Each coating head has two of these, so 300 are made a year; one holds a carbon brush that earths a spinning steel neck, and it must come out from outside with a hand tool every three months. Measured outward from the neck's surface, the housing has an M10 × 1 thread with a flat seat at 12 mm, in a spot face of 12.5 mm diameter. The brush is 6 mm thick and 10 mm long, and behind it come a spring 7.2 mm long as fitted, pressing with 1 N, and a contact disc 6 mm wide and 0.3 mm thick, which must pass the earth current on to the housing.

The current leaves the contact disc through the holder's floor and thread, so the holder is brass, nickel-plated, turned from bar and parted off.

A 6.1 mm bore guides the 6 mm brush with 0.1 mm play. It begins 1 mm from the neck, so nearly the whole brush is supported. Brush, spring and disc take 17.5 mm from the neck, and less that 1 mm the bore is 16.5 mm deep. Its mouth is chamfered so that the brush enters easily.

The thread ends in an undercut, and the 12 mm head pulls down squarely on the seat. That fixes the floor's position, and with it the spring's length, without any setting. The head is 8 mm high and has a screwdriver slot 1.5 mm deep. Under the slot 1 mm of floor remains, ample for 1 N.

The model, in CadQuery:

```python
"""Brush holder. Its mouth is at z = 0, 1 mm from the neck's surface, and z points outward; HOLDER_R and BRUSH_SEAT count from the neck's axis."""

import cadquery as cq

LEAD = 0.5  # lead-in chamfer
NECK_D = 60
BRUSH_SEAT = 42
BRUSH_THREAD = 10
HOLDER_R, HOLDER_HEAD, HOLDER_HEAD_H, HOLDER_SLOT, HOLDER_SLOT_DEPTH = 31, 12, 8, 1.5, 1.5
BRUSH_HOLE = 6.1
BRUSH_L = 10
SPRING_L = 7.2
CONTACT_T = 0.3
HOLDER_L = BRUSH_SEAT - HOLDER_R
HOLDER_BORE = NECK_D / 2 + BRUSH_L + SPRING_L + CONTACT_T - HOLDER_R
HOLDER_OUT = [(BRUSH_THREAD / 2 - 0.7, 0), (BRUSH_THREAD / 2, 0.7), (BRUSH_THREAD / 2, HOLDER_L - 2), (BRUSH_THREAD / 2 - 0.7, HOLDER_L - 2), (BRUSH_THREAD / 2 - 0.7, HOLDER_L), (HOLDER_HEAD / 2, HOLDER_L),
              (HOLDER_HEAD / 2, HOLDER_L + HOLDER_HEAD_H - 1), (HOLDER_HEAD / 2 - 1, HOLDER_L + HOLDER_HEAD_H)]

holder = (
    cq.Workplane("XZ")
    .polyline(HOLDER_OUT + [(0, HOLDER_L + HOLDER_HEAD_H), (0, 0)])
    .close()
    .revolve(360, (0, 0, 0), (0, 1, 0))
    .faces("<Z")
    .workplane(origin=(0, 0, 0))
    .hole(BRUSH_HOLE, HOLDER_BORE)
    .faces("<Z")
    .edges(cq.selectors.RadiusNthSelector(0))
    .chamfer(LEAD)
    .faces(">Z")
    .workplane(origin=(0, 0, 0))
    .rect(2 * HOLDER_HEAD, HOLDER_SLOT)
    .cutBlind(-HOLDER_SLOT_DEPTH)
)

result = holder
```
